- Carries a touch screen above a delivery robot's top and hides its lead.
- Datum: the top's surface, at the centre of four M6 threads below it, at x ±14, y ±122 mm (x forward, y left).
- The top is 4 mm HDPE. At each thread a steel sleeve, 9 mm across, passes through it and carries the foot; the rest of the foot is bedded in silicone.
- On the surface, a ridge ends 31 mm behind the datum and a hood begins 32 ahead.
- The lead comes up at x 0, y 22, through a 20 mm bush.
- The screen's flat mounting plate has M5 threads at x 56, z 124, y ±48. It faces the stalk, and the screen looks forward and 36 degrees up. The lead enters it at y 22, also through a 20 mm bush.
- Worst load: 200 N on the screen's top edge, 252 mm up.
- The screws to the plate must be reached with the screen in place.
- Wiped daily; 300 a year.

The stalk is a hollow arm with a slanted neck. Welded from sheet it would need many fitted seams, all ground for paint. Sand casting in A356 gives the shape from a cheap pattern, with a core for the hollow. The foot, the neck's end and the cover's seat are milled; the holes are drilled in a jig.

The arm is 48 x 216 mm with 4 mm walls, 6 at the back, and bends forward near its top. The neck's end is 6 mm thick, for two M5 screws. A window in the back, with a seat for a 2 mm cover and six M3 bosses, lets a key reach them and the lead.

The foot is 58 mm long, to fit between ridge and hood, and 6 thick. A push of 200 N gives 50 N m. The foot bears on the steel sleeves, since the plastic round them is far softer. Over the 28 mm between rear and front screws, that is 890 N a screw. At 14 mm from the arm's wall, the foot sees 890 x 14 / (29 x 6²/6) = 72 N/mm². As cast, A356 yields at about 85 N/mm², which leaves too little; hardened to T6 it yields at 165, so the casting is ordered in T6.

The model, in CadQuery:

```python
"""Stalk. The brief's datum lies at x 109, y 0, z 1073 here."""

import cadquery as cq

WALL = 4
TRAY_Z = 1073
SCREEN_TILT = 54
SCREEN_T = 22
# the glass faces +z, +y is up the slope
SCREEN = cq.Plane(
    cq.Location((181, 0, 1222), (0, 1, 0), SCREEN_TILT) * cq.Location((0, 0, 0), (0, 0, 1), 90)
)
MOUNT_T = 6
NECK_W, NECK_V = 140, (-34, 12)
NECK_SCREWS, NECK_PORT = [(x, sum(NECK_V) / 2) for x in (-48, 48)], (22, sum(NECK_V) / 2)
STALK_X, STALK_W, STALK_TOP, STALK_KNEE, STALK_NOSE = (89, 137), 216, 1203, 1152, (151, 1174)
STALK_COVER = (196, 1082, 1175, 2)  # width, foot, top, thickness
COVER_SCREWS, COVER_TAP = [(-90, 1168), (90, 1168), (0, 1146), (-90, 1111), (0, 1111), (90, 1111)], 10
FOOT_SCREWS, FOOT_T = [(x, y) for x in (95, 123) for y in (-122, 122)], 6
EDGE_PORT_D = 20
BRIDGE_X = 109
STALK_PORT = (BRIDGE_X, NECK_PORT[0])
BIG = 1400


def bores(d, spots, z0=-BIG / 2, z1=BIG):
    """Upright holes to take away."""
    return cq.Workplane("XY", origin=(0, 0, z0)).pushPoints(spots).circle(d / 2).extrude(z1 - z0)


def piercings(d, plane, spots, deep=20):
    """Holes along the normal of the plane."""
    return cq.Workplane(plane).pushPoints(spots).circle(d / 2).extrude(deep, both=True)


def rounded(width, height, radius):
    """A rectangle with round corners."""
    return cq.Sketch().rect(width, height).vertices().fillet(radius).reset()


NECK = cq.Workplane(SCREEN).workplane(offset=-SCREEN_T - MOUNT_T).plane
COVER_AT = cq.Plane(
    origin=(STALK_X[0] + STALK_COVER[3], 0, 0), xDir=(0, -1, 0), normal=(-1, 0, 0)
)


def stalk_body(inset):
    """An arm that bends forward, and the neck on it."""
    (x0, x1), (nose_x, nose_z) = STALK_X, STALK_NOSE
    rounds = {(x1, STALK_KNEE): 25, (nose_x, nose_z): 12, (nose_x, STALK_TOP): 24, (x0, STALK_TOP): 28}
    foot_z = TRAY_Z + 0.5 * inset  # the inset lifts it further
    side = cq.Sketch().polygon([(x0, foot_z), (x1, foot_z), *rounds, (x0, foot_z)])
    for (x, z), radius in rounds.items():
        side = side.reset().vertices(cq.selectors.NearestToPointSelector((x, z, 0))).fillet(radius)
    side = side.reset()
    if inset:
        side = side.wires().offset(-inset, mode="i").reset()
    arm = (
        cq.Workplane("XZ")
        .placeSketch(side)
        .extrude(STALK_W / 2 - inset, both=True)
        .faces("|Y")
        .edges("not <Z")
        .fillet(7 - inset)
    )
    neck = (
        cq.Workplane(NECK)
        .workplane(offset=-1.5 * inset)
        .center(0, sum(NECK_V) / 2)
        .placeSketch(rounded(NECK_W - 2 * inset, NECK_V[1] - NECK_V[0] - 2 * inset, 9 - inset))
        .extrude(-56)
    )
    return arm.union(neck)


def cover_seat():
    wide, foot, top, thick = STALK_COVER
    return (
        cq.Workplane(COVER_AT)
        .center(0, (foot + top) / 2)
        .placeSketch(rounded(wide + 0.6, top - foot + 0.6, 4.3))
        .extrude(2 * thick)
    )


def stalk_foot():
    return (
        cq.Workplane("XY", origin=(sum(STALK_X) / 2 - 2, 0, TRAY_Z))
        .placeSketch(rounded(58, STALK_W + 50, 8))
        .extrude(FOOT_T)
    )


def stalk_room():
    """The hollow and its window, less the bosses of the cover's screws."""
    wide, foot, top, thick = STALK_COVER
    front = (
        cq.Workplane("YZ", origin=(STALK_X[0] + thick + WALL, 0, TRAY_Z))
        .rect(BIG, BIG)
        .extrude(BIG)
    )
    window = (
        cq.Workplane(COVER_AT)
        .center(0, (foot + top) / 2 - 1)
        .placeSketch(rounded(wide - 32, top - foot - 14, 6))
        .extrude(-2 * WALL)
    )
    bosses = cq.Workplane(COVER_AT).pushPoints(COVER_SCREWS).circle(4.5).extrude(-100)
    return stalk_body(WALL).intersect(front).union(window).cut(bosses)


result = (
    stalk_body(0)
    .union(stalk_foot())
    .cut(stalk_room())
    .cut(cover_seat())
    .cut(piercings(3, COVER_AT, COVER_SCREWS, COVER_TAP))
    .cut(piercings(5.5, NECK, NECK_SCREWS, 8))
    .cut(piercings(EDGE_PORT_D, NECK, [NECK_PORT], 8))
    .cut(bores(6.6, FOOT_SCREWS))
    .cut(bores(20, [STALK_PORT], TRAY_Z, TRAY_Z + 10))
)
```
